Two identical covers close round each motor pod of a cargo drone and keep rain off its wiring; design one, taking z along the rotor axis from mid-height, x outward along the arm, and y = 0 as the plane where the covers meet. Inside is a metal frame from x = −45 to 36 mm, 108 mm tall, with M4 threads in its side face at y = 33, x = −40, z = ±49; motor bells of 112 mm spin from z = ±66 outward, each with a 148 mm cooling disc from z = ±108 outward, and the arm enters from behind, tilted in height by up to 5.5° either way, with an electronics case that reaches x = −70, y = 50 and z = ±35. Rotor wash presses on it with about 270 Pa at full thrust, it lives in sun and rain, and 16,000 are needed a year.

The load is slight, so weather and price decide. ASA stands sunlight without paint, and 16,000 a year justifies an injection mould. One shape serves both sides, as the second cover is the first turned over about the arm.

The wall is about 2 mm. The shell bulges to a radius of 82 to 84 mm round the front and sides of the frame, runs out to a corner 98 mm from the axis beside the rear mouth, and narrows toward rims at z = ±70. There it overlaps the bells by 3 to 4 mm and clears them by 3 mm or more, which shields the gap from the side while letting the bells turn. Round the upper bell, though, this slot opens upward. The cooling disc 38 mm above roofs it against falling rain, but rain that slants by more than about 20° gets in and runs out round the lower bell. The covers alone don't keep the wiring dry, so every joint inside needs a sealed sleeve.

The rear mouth clears the electronics case by 1 mm at its outer face. The mould's core forms both the inside and this mouth, so the edges where core and cavity meet lean 3.5° and don't scrape as the mould shuts. Two sunk wells bring the screw heads down to the frame, with 2 mm of plastic under each. Inside corners are rounded by 1 mm.

The part in CadQuery (millimetres):

```python
"""Pod shell."""

from math import cos, radians, sin, tan

import cadquery as cq

CLEAR = {2.5: 2.9, 3: 3.4, 4: 4.5, 5: 5.5, 6: 6.6}
DRAFT = 1.5
SHUT_OFF = 3.5  # the lean of edges along which a mould's core shuts on its cavity
WELL_D, WELL_R = 9, 0.6  # screw wells in covers
BOTH = (1, -1)
RIGHT = (1, 0, 0)
BACK = (0, 1, 0)
MOUNT_W = 66
TIP_W = 58
POD_ROWS = [(-72, 61, 125, 62, 28), (-27, 82, 100, 80, 57), (27, 82, 100, 80, 57), (72, 61, 125, 62, 28)]  # z, radius, crease angle, back, its half width
POD_HALF, POD_WALL, POD_SCREW = 70, 2, (-40, 49)
CASE_DEPTH = 21


def polar(r, angle):
    return r * cos(radians(angle)), r * sin(radians(angle))


def slope(angle):
    return tan(radians(angle))


def screw_well(wall, inset, depth):
    """The room for an M4 head that is sunk in a cover or, with an inset, the boss round it. It opens toward +Y."""
    r, floor = WELL_D / 2 + inset, wall - inset
    return (
        cq.Workplane("XY")
        .polyline([(0, floor), (r, floor), (r + (depth - floor) * slope(DRAFT), depth), (0, depth)])
        .close()
        .revolve(360, (0, 0, 0), (0, 1, 0))
        .edges("<Y")
        .fillet(WELL_R + inset / 2)
    )


def pod_skin(inset):
    sections = []
    for z, radius, crease, back, half in POD_ROWS:
        r, back, half = radius - inset * 1.1, back - inset * 1.1, half - inset * 0.7
        x, y = polar(r, crease)
        section = (
            cq.Workplane("XY", origin=(0, 0, z))
            .moveTo(r + 2, 0)
            .radiusArc((x, y), -r - 2.5)
            .lineTo(-back, half)
            .lineTo(-back - half * slope(SHUT_OFF), 0)
            .lineTo(-back, -half)
            .lineTo(x, -y)
            .radiusArc((r + 2, 0), -r - 2.5)
            .close()
        )
        sections.append(section.val())
    skin = cq.Workplane(obj=cq.Solid.makeLoft(sections, True))
    well = screw_well(POD_WALL, inset, 50)
    for side in BOTH:
        skin = skin.cut(well.translate((POD_SCREW[0], MOUNT_W / 2, side * POD_SCREW[1])))
    return skin


def pod_mouth():
    """The opening for the arm and its electronics cases. Its roof ends short of the corners, where the wall would run out in a feather edge."""
    roof = TIP_W / 2 + CASE_DEPTH + 1
    height = roof + 2.5
    lean = height * slope(3)
    bottom = cq.Sketch().rect(50, 88).vertices().fillet(5).reset()
    top = cq.Sketch().rect(50 - 2 * lean, 88 - 2 * lean).vertices().fillet(5 - lean).reset()
    mouth = (
        cq.Workplane(cq.Plane(origin=(-86, -1, 0), xDir=RIGHT, normal=BACK))
        .placeSketch(bottom, top.moved(cq.Location((0, 0, height))))
        .loft()
    )
    shelf = (
        cq.Workplane(cq.Plane(origin=(0, roof, 0), xDir=RIGHT, normal=BACK))
        .polyline([(-84, -31), (-60, -44), (-60, 44), (-84, 31)])
        .close()
        .extrude(2, taper=-SHUT_OFF)
    )
    return mouth.cut(shelf)


def pod_room():
    """The space between the rims."""
    top = 100
    end = POD_HALF - top * slope(1)
    return (
        cq.Workplane("YZ")
        .polyline([(0, -POD_HALF), (top, -end), (top, end), (0, POD_HALF)])
        .close()
        .extrude(120, both=True)
    )


def make_pod_shell():
    shell = pod_skin(0).intersect(pod_room()).cut(pod_skin(POD_WALL))

    middle = pod_skin(POD_WALL / 2).solids().val()  # halfway through the wall

    def inside_corner(edge):
        """Whether an edge is a corner of the cavity, not one of its rims or of the lower part of a screw boss."""
        center = edge.Center()
        if center.y < 1 or abs(center.z) > 65:
            return False
        if abs(center.x - POD_SCREW[0]) < 10 and abs(abs(center.z) - POD_SCREW[1]) < 10 and center.y < 50:
            return False
        return middle.isInside(edge.positionAt(0.5))

    shell = shell.edges().filter(inside_corner).fillet(POD_WALL / 2)
    shell = shell.cut(pod_mouth())

    holes = (
        cq.Workplane("XZ", origin=(0, MOUNT_W / 2, 0))
        .pushPoints([(POD_SCREW[0], side * POD_SCREW[1]) for side in BOTH])
        .circle(CLEAR[4] / 2)
        .extrude(-(POD_WALL + 1))
    )
    return shell.cut(holes)


result = make_pod_shell()
```
